This plate closes a desk camera's base, carries its electronics and takes the tripod screw. From the centre, in mm (x across, y forward), the cover's inside is 76.5 in radius, with a rear box 110.7 wide. Its screw posts stand at (±39, 55.7) and (±53.6, -41.9), ending 1.5 above its lower edge. Board supports press in at (-42 and 28, -66 and -51) and (±40, 28). The rear panel's face is at y = -88, with M3 screws at (±28, -80).

A blind 1/4-20 nut with an 8.7 shank sits at the centre, and a bracket's 4.5 pin enters 14 in front. Four stick-on feet are 3 high. A hand's push puts 13.4 N m into the tripod screw. Cooling air must enter here, and socket cables need tying off behind the panel. Indoor use; 20,000 a year.

The plate is stamped from 1.5 mm DC01 steel and painted. That thickness fills the step between the cover's edge and its posts, and takes self-clinching parts.

The tripod screw is the hard case. On a flat plate it would pull the middle down between the feet and dish it. So the centre is embossed into a boss 38 mm across that ends 0.3 mm above the feet's soles. The feet squeeze slightly, then the bracket bears on the boss. If the camera tips about the boss's edge, the screw pulls 13.4 / 0.019 = 705 N.

The outline keeps 0.3 mm from the round wall. Fourteen slots of 3 x 18 mm, in two rows, let air in. Two tabs 15 mm wide run out behind the panel, each with an 8 x 5 mm slot for a cable tie. The pin's hole is 5 mm, which leaves play for the bracket.

CAD program (CadQuery, mm):

```python
"""Bottom plate, with z = 0 at the feet's soles."""

import math
import cadquery as cq

WALL = 2
PLATE = 1.5


def tan(angle):
    return math.tan(math.radians(angle))


def polar(r, angle):
    return r * math.cos(math.radians(angle)), r * math.sin(math.radians(angle))


def mirrored(*points):
    return [(side * x, y) for x, y in points for side in (1, -1)]


BASE_Z = 3
BASE_R = 78.5
BOX_W = 112
PLATE_POSTS = mirrored(polar(68, 55), polar(68, -38))
PLATE_Z = BASE_Z + PLATE
PLATE_INSET = WALL + 0.3
TAB_X, TAB_W, TAB_Y, TAB_SLOT, TAB_SLOT_Y = 38.5, 15, -98.5, (8, 5), -91.5
VENTS, VENT = [(x, y) for x in range(-21, 22, 7) for y in (-65, 36)], (3, 18)
TRIPOD_SHANK = 8.7
TRIPOD_PIN_D = 5
TRIPOD_PIN_Y = 14
BOSS_D, BOSS_Z = 38, 0.3  # the boss round the tripod nut reaches down between the feet and takes the screw's pull
PANEL_Y = -88
PANEL_SCREWS = mirrored((28, -80))
CLINCH_D = 4.2
CLEAR_D = 3.4
SPACERS = [(x, y) for x in (-42, 28) for y in (-66, -51)]
MAIN_SCREWS = mirrored((40, 28))


def pin(d, tip, root, draft=0.5):
    """A drafted boss or core pin along z, d across at its tip."""
    wide = d / 2 + abs(root - tip) * tan(draft)
    return cq.Workplane(
        obj=cq.Solid.makeCone(
            d / 2, wide, abs(root - tip), cq.Vector(0, 0, tip), cq.Vector(0, 0, root - tip)
        )
    )


def plate_blank():
    flat = cq.Workplane("XY", origin=(0, 0, BASE_Z))
    tab_slots = (
        flat.pushPoints(mirrored((TAB_X, TAB_SLOT_Y)))
        .rect(*TAB_SLOT)
        .extrude(PLATE)
        .edges("|Z")
        .fillet(1)
    )
    return (
        flat.circle(BASE_R - PLATE_INSET)
        .extrude(PLATE)
        .moveTo(0, PANEL_Y * 3 / 4)
        .rect(BOX_W - WALL, -PANEL_Y / 2)
        .extrude(PLATE)
        .pushPoints(mirrored((TAB_X, TAB_Y + 10)))
        .rect(TAB_W, 20)
        .extrude(PLATE)
        .edges("|Z")
        .edges("<Y")
        .fillet(2.5)
        .edges("|Z")
        .edges(cq.selectors.BoxSelector((-BOX_W, PANEL_Y - 0.5, 0), (BOX_W, PANEL_Y + 0.5, 10)))
        .fillet(1.5)
        .cut(tab_slots)
        .pushPoints(VENTS)
        .slot2D(VENT[1], VENT[0], 90)
        .cutThruAll()
        .pushPoints(PLATE_POSTS + PANEL_SCREWS)
        .circle(CLEAR_D / 2)
        .cutThruAll()
        .pushPoints(SPACERS + MAIN_SCREWS)
        .circle(CLINCH_D / 2)
        .cutThruAll()
    )


tripod_holes = (
    cq.Workplane("XY")
    .circle(TRIPOD_SHANK / 2)
    .extrude(PLATE_Z)
    .moveTo(0, TRIPOD_PIN_Y)
    .circle(TRIPOD_PIN_D / 2)
    .extrude(PLATE_Z)
)

result = (
    plate_blank()
    .union(pin(BOSS_D, BOSS_Z, BASE_Z, 45))
    .cut(pin(BOSS_D, BOSS_Z + PLATE, PLATE_Z, 45))
    .cut(tripod_holes)
)
```
